- Supports a tail lamp where it passes through a robot's thin, sloping cover.
- The lamp sits in an aluminium barrel, 48 mm in diameter and 64 long with its bezel, that lies level and points straight back. Lamp and barrel weigh about 130 g.
- Barrel axis: 160 mm right of the centre plane, 218 mm above the ground. The bezel's face stands 372 mm behind the head's axis, so the barrel's inner end is at 308 mm.
- The cover is 3 mm vacuum-formed ABS, curved in two directions, and leans well forward at this spot. Its hole for the barrel is 48.5 mm.
- The barrel must point true without a jig of its own, and must not work loose from shaking.
- Nothing of the support may show outside. 50 a year.

A 3 mm skin gives a 48 mm barrel hardly any length to sit in, and the slope makes it worse: the hole's upper and lower edges lie at different depths. The barrel would droop or tear its glue line.

So a collar behind the skin lengthens the seat. Its front face copies the cover's inner surface, set 0.1 mm off for adhesive. Its back follows the same curve 8.9 mm further in. Because the skin is oblique to the lamp, the bore is longer than that along the barrel everywhere. The barrel doesn't fill it all: its inner end only just reaches the bore at the top, and about the upper third of the bore is partly or wholly empty. The rest holds it over 10 mm or more of length and some 100 mm of girth. That is 1000 mm² of glue, plenty for 130 g.

No cutter makes such a doubly curved ring quickly, and 50 a year doesn't pay for a mould. I sinter it in PA12, which bonds to both neighbours and isn't brittle.

The bore is 48.2 mm, which leaves 0.1 mm for glue round the barrel. It aligns the barrel sideways and keeps the bezel from sinking, but not from rising: the bore's top lies wholly further in than its bottom, so a loose barrel can tip up by some 10°. Tape must therefore pull the bezel down until the glue has set. The barrel then bears on the bore's bottom 355 mm behind the head's axis and near its top at 308 mm, and points true within 0.2 / 47, a quarter of a degree. The outside is 60 mm, which leaves a 5.9 mm wall and a broad ring to bond to the skin.

CAD program (CadQuery, mm):

```python
"""Rear right saddle."""

import math
import cadquery as cq

RIM_Z = 72
BOND = 0.1
HOOD_WALL = 3
ARCH = [(-1, 0), (-0.989, 0.2), (-0.958, 0.39), (-0.888, 0.57), (-0.76, 0.725), (-0.55, 0.865), (-0.28, 0.962), (0, 1),
        (0.28, 0.98), (0.55, 0.895), (0.76, 0.75), (0.888, 0.585), (0.958, 0.4), (0.989, 0.205), (1, 0)]
HOOD_ROWS = [(0, 0, -390, 393, 317, 0), (105, 0, -384, 391, 316, 3), (210, 0, -367, 383, 313, 6)]
LAMP_Z = 218
LAMP_D = 48
TAIL_LAMP = (160, 372)


def tan(degrees):
    return math.tan(math.radians(degrees))


def polar(r, degrees):
    return r * math.cos(math.radians(degrees)), r * math.sin(math.radians(degrees))


def grown(points, by):
    """An outline that runs clockwise, moved outward."""
    n, out = len(points), []
    for k, (u, v) in enumerate(points):
        a, b = points[max(k - 1, 0)], points[min(k + 1, n - 1)]
        du, dv = b[0] - a[0], b[1] - a[1]
        out.append((u - by * dv / math.hypot(du, dv), v + by * du / math.hypot(du, dv)))
    return out


def base_section(row, off, side=1):
    """One arch of the base, off outside the skin. It runs on below the rim."""
    x, lean, nose, tail, top, slope = row
    along, across = polar(off, slope)
    line = [(-u * nose if u < 0 else u * tail, RIM_Z + w * (top - RIM_Z)) for u, w in ARCH]
    line = grown([(nose - 2, RIM_Z - 40), *line, (tail + 2, RIM_Z - 40)], along)
    points = [cq.Vector(side * (x + across - (z - RIM_Z) * tan(lean)), y, z) for y, z in line]
    return cq.Wire.assembleEdges([
        cq.Edge.makeSpline(points, parameters=list(range(len(points)))),
        cq.Edge.makeLine(points[-1], points[0]),
    ])


def hood_body(off=0):
    sections = [base_section(r, off, -1) for r in HOOD_ROWS[:0:-1]] + [base_section(r, off) for r in HOOD_ROWS]
    return cq.Workplane(obj=cq.Solid.makeLoft(sections))


SADDLE_D = 60


def lamp_saddle(lamp):
    """Lengthens a lamp's seat behind the hood."""
    x, y = lamp
    return (
        cq.Workplane("XZ", origin=(x, y * 0.7, LAMP_Z))
        .circle(SADDLE_D / 2)
        .circle(LAMP_D / 2 + BOND)
        .extrude(-140)
        .intersect(hood_body(-HOOD_WALL - BOND))
        .cut(hood_body(-HOOD_WALL - 9))
    )


part = lamp_saddle(TAIL_LAMP)

result = part.mirror("YZ")
```
